A 4 mm steel rod turns and slides by 5 mm through the 2 mm steel front plate of a fan tray, and this part guides it there, taking only the side push of a hand. It sits in a 6 mm hole in the plate; in front, the rod's head comes to 3 mm from the plate and the tray's edge lies 7 mm from the axis, while behind the plate a folded ear stands 3.9 mm from the axis, with a 1 mm inside bend radius. The tray works indoors at -5 to 45 °C, and each has two, so 20,000 are needed a year.

The bare edge of a painted plate would scrape the rod and lose its paint, so the rod gets a plated steel bush. It is cold headed from C10C: at 20,000 a year that wastes almost nothing, and the shape has no undercut. The flange is upset, the bore extruded and pierced.

The neck is 6.1 mm, 0.1 mm tight in the hole, and knurled to clinch there. It is 3 mm long, so it passes the plate by 1 mm and still clears the ear. The flange, 10 mm across and 2 mm high, stops it against the front and leaves 1 mm to the rod's head.

The bore is 4.4 mm. The rod is guided again at its far end, and 0.2 mm a side lets it find its nut without binding.

The model, in FreeCAD:

```python
"""Bush."""

import FreeCAD as App
import Part
from FreeCAD import Vector

BUSH_D, BUSH_H, BUSH_NECK, BUSH_L, ROD_HOLE = 10, 2, 6, 3, 4.4
TIGHT = 0.1


def turned(*points):
    """A solid of revolution about z from its (radius, z) outline."""
    outline = [Vector(r, 0, z) for r, z in points]
    face = Part.Face(Part.makePolygon(outline + outline[:1]))
    return face.revolve(Vector(0, 0, 0), Vector(0, 0, 1), 360)


def bush_outline():
    neck = (BUSH_NECK + TIGHT) / 2
    return [
        (ROD_HOLE / 2, -BUSH_H),
        (BUSH_D / 2 - 0.5, -BUSH_H),
        (BUSH_D / 2, 0.5 - BUSH_H),
        (BUSH_D / 2, 0),
        (neck, 0),
        (neck, BUSH_L - 0.3),
        (neck - 0.3, BUSH_L),
        (ROD_HOLE / 2, BUSH_L),
    ]


result = turned(*bush_outline())
Part.show(result)
```
